This rod joins a crank in a walking robot's calf to the heel, and so moves the foot. It has a spherical bearing at each end, 16 mm outside and 5 mm wide, with centres 183 mm apart. Take the centre of the bearing at the crank as datum and the line to the bearing at the heel as the axis: a drive case of 60 mm diameter stands across the way, its centre 72 mm along and 13 mm behind the line. Keep at least 5 mm clear of it in this standing position. The rod pushes and pulls with about 500 N there and up to a quarter more at the ends of travel, among turf fibres and the odd kick. 400 a year are needed.

The case reaches 17 mm in front of the straight line, so the rod has to go round it. It follows one arc that bows 34 mm forward and passes the case with about 8 mm to spare. The price is bending: a bar 14 mm wide and 5 mm thick, with 4 mm slots along its middle, has a section modulus of 160 mm3, so 500 x 34 / 160 = 106 MPa, and the direct pull adds 10 MPa. A quarter more at the ends of travel makes 145 MPa; 7075-T6 yields at about 500 MPa. But the force reverses as the robot walks, so fatigue sets the limit: smooth 7075-T6 bears about 160 MPa for 5 x 10^8 reversals, a milled and anodised edge about 110 MPa. The 500 N are the ankle's peak, at 42 N m; its drives hold 24 N m for good, which makes 116 x 24 / 42 = 66 MPa, or 83 MPa at the ends of travel, and that lasts. The full peaks of 116 to 145 MPa do not last for ever: they are for kicks and stumbles, not for every step. The four slots take out metal where bending hardly uses it.

The thickness equals the bearings' width. Eyes of 22 mm leave 3 mm round each bearing. A press of 0.04 mm would be too much: it would close the race by about 0.013 mm, and a lined bearing may have no play to lose, so its ball would turn stiffly. The bores are therefore 16 N7 after anodising, 0.005 to 0.023 mm under size, with retaining compound round the bearing. That is the usual fit for a lined bearing in light metal, and closes the race by 0.007 mm at most. The link is milled from plate, with both eyes bored in one set-up so that their distance holds.

CAD program (CadQuery, mm):

```python
"""Long ankle link. Bowed forward (+Y), so that it passes round the drive case. The origin is the centre of the bearing at the crank; +X runs to the heel."""

import math
import cadquery as cq

SHANK = 280
ANKLE_DROP = 12
N7 = 0.015  # how far the bearings' bores are drawn under size; the fit's zone is 0.005 to 0.023, after anodising
CALF_UPPER = (22, -100)
CRANK = 46
CRANK_FACE = 26
CRANK_T = 7
CRANK_REST = 2
BALL_IN = 8
RACE_D = 16
LINK_T, LINK_EYE, LINK_W, LINK_BOW, LINK_SLOT, LINK_SLOTS = 5, 11, 14, 34, (4, 22), 4  # slot: width and length
HEEL_Y = 42
HEEL_Z = 20
HEEL_W = 54


def crank_ball(angle):
    """The centre of the ball on the upper crank, in the shank's frame."""
    a = math.radians(angle)
    y, z = CALF_UPPER
    return cq.Vector(CRANK_FACE + CRANK_T + BALL_IN, y - CRANK * math.cos(a), z - CRANK * math.sin(a))


HEEL_BALL = cq.Vector(HEEL_W / 2 + BALL_IN, HEEL_Y, HEEL_Z)
length = round((crank_ball(CRANK_REST) - HEEL_BALL + cq.Vector(0, 0, SHANK + ANKLE_DROP)).Length)

bow_radius = ((length / 2) ** 2 + LINK_BOW**2) / (2 * LINK_BOW)
bow_angle = math.asin(length / 2 / bow_radius)  # from the crown to either eye


def bow_point(r, a):
    """A point at radius r from the bow's centre, at angle a from the crown toward the heel."""
    return (length / 2 + r * math.sin(a), LINK_BOW - bow_radius + r * math.cos(a))


def bow_slot(start, end, width):
    """A round-ended bar along the bow, between two angles from the crown."""
    outer, inner = bow_radius + width / 2, bow_radius - width / 2
    middle = (start + end) / 2
    return (
        cq.Workplane("XY")
        .workplane(offset=-LINK_T / 2)
        .moveTo(*bow_point(outer, start))
        .threePointArc(bow_point(outer, middle), bow_point(outer, end))
        .tangentArcPoint(bow_point(inner, end), relative=False)
        .threePointArc(bow_point(inner, middle), bow_point(inner, start))
        .tangentArcPoint(bow_point(outer, start), relative=False)
        .wire()
        .extrude(LINK_T)
    )


eyes = (
    cq.Workplane("XY")
    .workplane(offset=-LINK_T / 2)
    .pushPoints([(0, 0), (length, 0)])
    .circle(LINK_EYE)
    .extrude(LINK_T)
)
link = (
    bow_slot(-bow_angle, bow_angle, LINK_W)
    .union(eyes)
    .edges("|Z")
    .filter(lambda e: 0 < e.Center().x < length)
    .fillet(10)
)

wide, long = LINK_SLOT
for n in range(LINK_SLOTS):
    middle = (n + 0.5 - LINK_SLOTS / 2) * (long + 8) / bow_radius
    half = (long - wide) / 2 / bow_radius
    link = link.cut(bow_slot(middle - half, middle + half, wide))

# bearing bores, with a lead-in chamfer of 0.3
result = (
    link.faces(">Z")
    .workplane(origin=(0, 0, 0))
    .pushPoints([(0, 0), (length, 0)])
    .cskHole(RACE_D - N7, RACE_D - N7 + 2 * 0.3, 90)
)
```
